The front of a household robot rests on a small swivelling caster, and this part joins its wheel to its stem. Take the swivel axis and the floor as datum. The wheel is nylon, 24 mm across and 12 mm wide, and trails the axis by 6 mm; its pin is 3 mm thick and 20 mm long, and knurled to 3.08 mm over the last 3.2 mm, which holds it in one leg. The steel stem, knurled to 5.2 mm, stands on the axis and turns in a bronze bush whose lower end, 9 mm across, lies 32 mm up and takes the thrust. All this swings in a round pocket 40 mm wide with its ceiling at 33 mm. Set down nose first, the full robot puts 32 N on the wheel, from any side. Floors are wet with disinfectant. Expect 20,000 a year.

The fork rubs on bronze at its top and beside a nylon wheel below, in the wet, so I mould it in acetal, which slides well and takes up hardly any water.

A disc 36 mm across and 2.5 mm thick fits the pocket and shields the bush from dirt. Above it a 10 mm boss rises to 32 mm and runs on the bush's end. The stem is pressed into a 5.12 mm seat, parallel over its last 2.9 mm.

The legs stand 13 mm apart at the pin, which leaves the nylon wheel 0.5 mm at each side for swelling. They are about 3 mm thick there and widen toward the disc. If one leg took a side push of 32 N at the pin, its root would see 32 × 13.5 = 432 N mm over a section of 25 by 3.2 mm, about 10 MPa. The legs end 8 mm above the floor.

The model, in CadQuery:

```python
"""Caster fork. Stands on the floor's z; the swivel axis is z."""

import math
import cadquery as cq

DRAFT = 1  # walls and bosses
RIB_DRAFT = 0.6  # ribs, bores and deep cores
WALL = 2.5
SEAT_LAND = 2.9  # the length of a moulded press seat that has no draft
CASTER_TRAIL = 6
CASTER_D = 24
CASTER_W = 12
CASTER_PIN = (3, 20)
FORK_D, FORK_Z, FORK_TOP, FORK_PLAY = 36, 25.5, 32, 0.5  # the play is at each side of the wheel
STEM_KNURL_D = 5.2


def tan(angle):
    return math.tan(math.radians(angle))


inner, outer, low = CASTER_W / 2 + FORK_PLAY, CASTER_PIN[1] / 2 - 0.5, CASTER_D / 2 - 4

# The legs: the side outline, cut to the drafted section of each leg
side = (
    cq.Workplane("YZ")
    .polyline([(-CASTER_TRAIL - 5, low), (-CASTER_TRAIL + 4, low), (11, FORK_Z), (-14, FORK_Z)])
    .close()
    .extrude(outer + 1, both=True)
    .edges("|X and <Z")
    .fillet(3)
)
lean = FORK_Z * tan(RIB_DRAFT)
leg = (
    cq.Workplane("XZ")
    .polyline([
        (inner + 0.125, 0),
        (outer + 0.1 - lean, 0),
        (outer + 0.1, FORK_Z),
        (inner + 0.125 - lean, FORK_Z),
    ])
    .close()
    .extrude(30, both=True)
)
legs = side.intersect(leg.union(leg.mirror("YZ")))

# The plate and the stem's boss, with the press seat and its lead-in
seat_r = (STEM_KNURL_D - 0.08) / 2
land = FORK_Z + SEAT_LAND
mouth_r = seat_r + (FORK_TOP - land) * tan(RIB_DRAFT)
lead = 0.4 / (tan(35) - tan(RIB_DRAFT))
plate_top = FORK_Z + WALL
crown = (
    cq.Workplane("XZ")
    .polyline([
        (seat_r, FORK_Z),
        (FORK_D / 2, FORK_Z),
        (FORK_D / 2, plate_top),
        (5, plate_top),
        (5 - (FORK_TOP - plate_top) * tan(DRAFT), FORK_TOP),
        (mouth_r + 0.4, FORK_TOP),
        (mouth_r - lead * tan(RIB_DRAFT), FORK_TOP - lead),
        (seat_r, land),
    ])
    .close()
    .revolve(360, (0, 0, 0), (0, 1, 0))
)

pin = (
    cq.Workplane("YZ")
    .center(-CASTER_TRAIL, CASTER_D / 2)
    .circle(CASTER_PIN[0] / 2)
    .extrude(15, both=True)
)

result = crown.union(legs).cut(pin)
```
